Holds a laser line sensor beside the tool on a robot's flange.
- Datum: the flange's axis and the underside of a 9.5 mm steel tool plate; x and y in the plate, z away from the robot.
- Free area on the plate for welding: x 97 to 184, y −100 to 25. A tool changer of 95 mm radius fills the middle.
- The sensor sits on an upright steel plate, 112 wide and 121 high, at right angles to the tool plate. Its rear face is centred at x 276, y −38, z 192 and can be welded.
- An amplifier, 72 × 96 mm, needs a flat seat on the way, with two M4 screws 112 mm apart.
- Load: 2 kg at the far end, with shocks of 10 g. The sensor must not move.
- 300 a year.

From plate to sensor the way runs 138 mm sideways and 189 mm down. A single straight tube at 36° covers it in 234 mm, with no bend and no gusset.

I saw it from rectangular tube, 101.6 × 63.5 × 3.175 mm. The broad side gives the 72 mm amplifier a flat seat, and the wall takes its M4 threads directly. Strength is no issue: 200 N at the end bends the tube by less than 0.01 mm. The tool plate gives more: by a rough sum it bends between changer and tube and lets the sensor swing by 0.1 to 0.2 mm in a 10 g shock. It stays elastic, so the sensor comes back to its place, but a reading taken during the shock is off by that much. That misses the brief, which allows no movement under shocks: the plate must be stiffened, not the tube.

The two mitres stand at right angles to each other, so the sensor's plate comes out upright by itself. The upper cut measures 78 × 102 mm and fits the free area, about 4 mm clear of the changer. Its weld does not fit: on that side a 3 mm bead runs 1 mm past the free area's edge and passes the changer by less than 1 mm. The upper cut must move 2 mm outward, to x 140, with the sensor's end left where it is. The tube then leans by 35.6° and is 233 mm long, and 3 mm welds keep within x 98 to 182. The lower one is 108 × 102 mm and leaves 4 to 9 mm of the sensor's plate all round for the weld.

S235 welds to both plates without preheating. Two saw cuts and two threads are all the work.

CAD program (build123d, mm):

```python
"""Sensor strut.

Drawn along its own axis: z runs up the tube toward the tool plate, from the middle of the upper cut,
which is the brief's x 138, y -38, z 0. Fitted, the tube leans by 36 degrees, its lower end toward the brief's +x.
"""

import math
from collections import namedtuple
from build123d import *

THREAD_PITCH = {3: 0.5, 4: 0.7, 5: 0.8, 6: 1, 8: 1.25, 10: 1.5, 12: 1.75, 16: 2, 20: 2.5, 24: 3}
TAP_DRILL = {3: 2.5, 4: 3.3, 5: 4.2, 6: 5, 8: 6.8, 10: 8.5, 12: 10.2, 16: 14, 20: 17.5, 24: 21}


def polar(r, angle, centre=(0, 0)):
    return centre[0] + r * math.cos(math.radians(angle)), centre[1] + r * math.sin(math.radians(angle))


def corners(x, y):
    return [(x, y), (-x, y), (-x, -y), (x, -y)]


STRUT_W = 101.6
STRUT_H = 63.5
STRUT_T = 3.175
STRUT_L = 234
STRUT_ANGLE = 36
AMPLIFIER_SIZE = (72, 96, 27)
AMPLIFIER_AT = (10, -112)
Holes = namedtuple("Holes", "face spots d depth tap pitch", defaults=(0, 0))
ADD = Mode.ADD
SUBTRACT = Mode.SUBTRACT


def facing(way, at, centre=(0, 0)):
    """The plane that looks along way ("+X" to "-Z") at that coordinate; centre is on the other two axes, in their order."""
    k, sign = "XYZ".index(way[1]), int(way[0] + "1")
    origin, normal = list(centre), [0, 0, 0]
    origin.insert(k, at)
    normal[k] = sign
    return Plane(origin, x_dir=(0, 1, 0) if k == 0 else (1, 0, 0), z_dir=normal)


def outline(points, plane=Plane.XZ):
    """A closed sketch through points; a third number rounds that corner, or chamfers it if negative."""
    face = Face(Wire.make_polygon([(p[0], p[1], 0) for p in points]))
    for p in points:
        if len(p) > 2:
            corner = [face.vertices().sort_by_distance((p[0], p[1], 0))[0]]
            face = face.fillet_2d(p[2], corner) if p[2] > 0 else face.chamfer_2d(-p[2], -p[2], corner)
    return plane * (face if face.normal_at().Z > 0 else -face)


def slab(sketch, way, depth, mode=ADD):
    """Extrudes a sketch along way ("+X" to "-Z")."""
    extrude(sketch, depth, dir=facing(way, 0).z_dir, mode=mode)


def tapped_through(face, spots, m, depth):
    return Holes(face, spots, TAP_DRILL[m], depth + 3 * THREAD_PITCH[m], (m, depth + 2 * THREAD_PITCH[m]))


def drill(*patterns):
    """Drilled and tapped holes, each with the drill's point."""
    tools = []
    for h in patterns:
        r = h.d / 2
        thread = [(h.tap[0] / 2, 0), (h.tap[0] / 2, -h.tap[1]), (r, -h.tap[1])] if h.tap else [(r, 0)]
        tool = Solid.revolve(outline([(0, 0), *thread, (r, -h.depth), (0, -h.depth - 0.6 * r)]), 360, Axis.Z)
        tools += [tool.moved(h.face.location * Pos(*spot)) for spot in h.spots]
    add(tools, mode=SUBTRACT)


AMPLIFIER_SPOTS = [(0, side * (AMPLIFIER_SIZE[1] / 2 + 8)) for side in (-1, 1)]
AMPLIFIER_HOLES = tapped_through(facing("+X", STRUT_H / 2, AMPLIFIER_AT), AMPLIFIER_SPOTS, 4, STRUT_T)

with BuildPart() as part:
    slab(outline([(*spot, 4) for spot in corners(STRUT_H / 2, STRUT_W / 2)], facing("+Z", 60)), "-Z", STRUT_L + 140)
    slab(outline([(*spot, 4 - STRUT_T) for spot in corners(STRUT_H / 2 - STRUT_T, STRUT_W / 2 - STRUT_T)], facing("+Z", 60)), "-Z", STRUT_L + 140, SUBTRACT)
    sine, cosine = polar(1, STRUT_ANGLE)[::-1]
    split(bisect_by=Plane((0, 0, 0), z_dir=(sine, 0, cosine)), keep=Keep.BOTTOM)
    split(bisect_by=Plane((0, 0, -STRUT_L), z_dir=(cosine, 0, -sine)), keep=Keep.BOTTOM)
    drill(AMPLIFIER_HOLES)

result = part.part
```
